- Hollow motor shaft of a robot joint; it drives the gear's wave generator.
- Datum: front face of the front bearing, z in mm toward the rear.
- Bearings 25 x 37 x 7 at z 0 to 7 and 31.5 to 38.5.
- Magnet ring, bore 28.08, z 8 to 30.5.
- Wave generator: D-shaped bore 24.03, flat 11.4 from the axis, z -15.5 to -8.5; then round, 25.03, to z 0, where it presses on the bearing.
- A nut, M24x1, clamps it from z -19.5 to -15.5. Nothing may stand further forward.
- Brake disc with the same D-shaped bore, sliding at z 45.5 to 53.5.
- Encoder ring, bore 24.03, from z 55; it seats on the shaft's end at 59.6. Its set screw needs a flat.
- A 19 mm tube stands inside and must not touch.
- 2.4 N m when the brake closes, 3,000 rpm.
- 180 a year.

Bearings, magnets, gear and brake all sit on one thin tube, so roundness matters more than strength. I turn it from heat-treated 42CrMo4 and grind both 25 mm journals in one holding, which keeps them in line.

The 20 mm bore clears the inner tube by 0.5 mm all round. That leaves 2 mm of wall under the 24 mm ends and about 1.4 mm at the thread and flats. Even there, 2.4 N m causes only about 2.5 MPa of shear.

The middle is 28 mm across and carries the magnets. Its front end makes a 1.5 mm shoulder, against which the nut clamps wave generator and bearing together.

Two flats, 0.6 mm deep, drive what slides on: one for the wave generator, one for brake disc and encoder screw. The step up to the front journal starts 0.5 mm behind the step in the wave generator's bore, so the two never meet. The shaft is 78.8 mm long.

The model, in build123d:

```python
"""Large rotor shaft. z = 0 is the front face of the joint's housing; the brief's datum, the front face of the front bearing, lies at z = 56."""

from build123d import *

COLLAR_W = 12
BAND_T = 1.5
CAP_GAP = 0.5
SPOKE_DEPTH = 10
BRAKE_SEAT = 5
EAR_T = 2
POST_H = 20
BOARD_T = 1.6
READER_T = 3
READ_GAP = 0.6
RING_T = 1.8
JOURNAL_FIT = 0.01
SHAFT_FLAT = 0.6
NUT_THREAD = 4
SHAFT_SEAL_W, WAVE_FLAT = 4, 7  # the seal on the wave generator's neck; the length of the flat in its hub


class Joint:
    """One size of joint. Its z runs from the housing's front face back to the cap; the housing's branch points along +x."""

    def __init__(self, **sizes):
        vars(self).update(sizes)
        self.collar = 2 * (self.radius - 0.5 - BAND_T)
        self.reach = self.width = COLLAR_W
        self.hub = self.hub_circle + self.hub_head + 5
        self.web_z = self.hub_z - 1 - SPOKE_DEPTH
        self.race_end = self.hub_z + self.race_w
        self.boss_z = self.gear_end - self.gear_len
        self.carrier_z = self.race_end + self.spline_t
        self.shelf = self.carrier_z + self.carrier_t
        self.shelf_end = self.shelf + 2 * self.bolt
        self.shield_z = self.gear_end + 1
        self.shield_end = self.shield_z + 3
        self.wave_z = self.gear_end - self.wave_hub
        self.nut_z = self.wave_z - NUT_THREAD - self.seal_w
        self.stator_z = self.shield_end + 1
        self.stator_end = self.stator_z + self.stator_len
        self.front_bearing = self.stator_z + 3.5 - self.bearing_w
        self.seal_z = self.front_bearing - 2 - SHAFT_SEAL_W
        self.brake_z = self.stator_end + 6
        self.rear_bearing = self.brake_z - 1 - self.bearing_w
        self.carrier_end = self.brake_z + BRAKE_SEAT
        self.board_z = self.carrier_end + EAR_T + POST_H
        self.ring_z = self.board_z - READER_T - READ_GAP
        self.shaft_top = self.ring_z - RING_T - 1.5
        self.post_end = self.board_z + BOARD_T + POST_H
        self.cap_z = self.length + CAP_GAP
        self.shaft_end = self.shaft - 1
        self.shoulder = self.shaft + 3
        self.tube_end = self.tube - 1
        self.tube_bore = self.tube - 4
        self.board_hole = self.tube + 7


LARGE = Joint(name="Large", radius=61, length=124, top=162, crown=49, bore=114, spigot=106, seam_screws=20, can=97, gear=92, pitch=80, gear_size=32, gear_len=44, gear_end=54.5, boss_t=7, wave_w=14, wave_hub=14,
              hub_z=4, pilot_end=26, race=84, race_bore=30, race_w=12, spline_t=8, carrier_t=3, bolt=4, bolt_z=8, bolt_len=25, bolt_circle=105, bolts=16,
              hub_bolts=10, hub_bolt=6, hub_head=10, hub_len=25, hub_circle=42, spoke=3.5,
              stator=85, gap=53, stator_len=30, lead_r=36, shaft=25, bearing=37, bearing_w=7, tube=19, shaft_seal=35, tube_seal=27, seal_w=4, brake=62, encoder=48, post_r=36, board=88, bundle=5,
              rated=137, peak=160, watts=550, holds=2.4, kit="Large")
CUT = Mode.SUBTRACT


def outline(points, plane=Plane.XY, radius=0):
    with BuildSketch(plane) as sketch:
        with BuildLine():
            Polyline(*points, close=True)
        make_face()
        if radius:
            fillet(sketch.vertices(), radius)
    return sketch.sketch


def turned(outside, inside=None, mode=Mode.ADD):
    """Revolves rows (diameter, z) about z."""
    inside = inside or [(0, outside[0][1]), (0, outside[-1][1])]
    revolve(outline([(d / 2, z) for d, z in (*outside, *inside[::-1])], Plane.XZ), Axis.Z, mode=mode)


def block(xs, ys, zs, mode=Mode.ADD):
    with Locations(tuple(sum(s) / 2 for s in (xs, ys, zs))):
        Box(*(abs(s[1] - s[0]) for s in (xs, ys, zs)), mode=mode)


def rotor_shaft_rows(j):
    """The step at the front journal stays 0.5 clear of the step in the wave generator's hub."""
    start, step, seat, end, journal = j.wave_z - NUT_THREAD + 0.3, shaft_flats(j)[0][1], j.front_bearing + j.bearing_w, j.shaft_top, j.shaft + JOURNAL_FIT
    return ([(j.shaft_end - 1.2, start), (j.shaft_end, start + 0.6), (j.shaft_end, step), (journal, step + 1), (journal, seat), (j.shoulder, seat),
             (j.shoulder, j.rear_bearing), (journal, j.rear_bearing), (journal, j.brake_z - 0.5), (j.shaft_end, j.brake_z + 0.5), (j.shaft_end, end - 0.3), (j.shaft_end - 0.6, end)],
            [(j.tube + 1, start), (j.tube + 1, end)])


def shaft_flats(j):
    """From where to where the flats run."""
    return [(j.nut_z - 2, j.wave_z + WAVE_FLAT + 0.5), (j.brake_z + 5, j.board_z)]


j = LARGE

with BuildPart() as part:
    turned(*rotor_shaft_rows(j))
    for zs in shaft_flats(j):
        block((j.shaft_end / 2 - SHAFT_FLAT, j.shaft), (-j.shaft, j.shaft), zs, CUT)

result = part.part
```
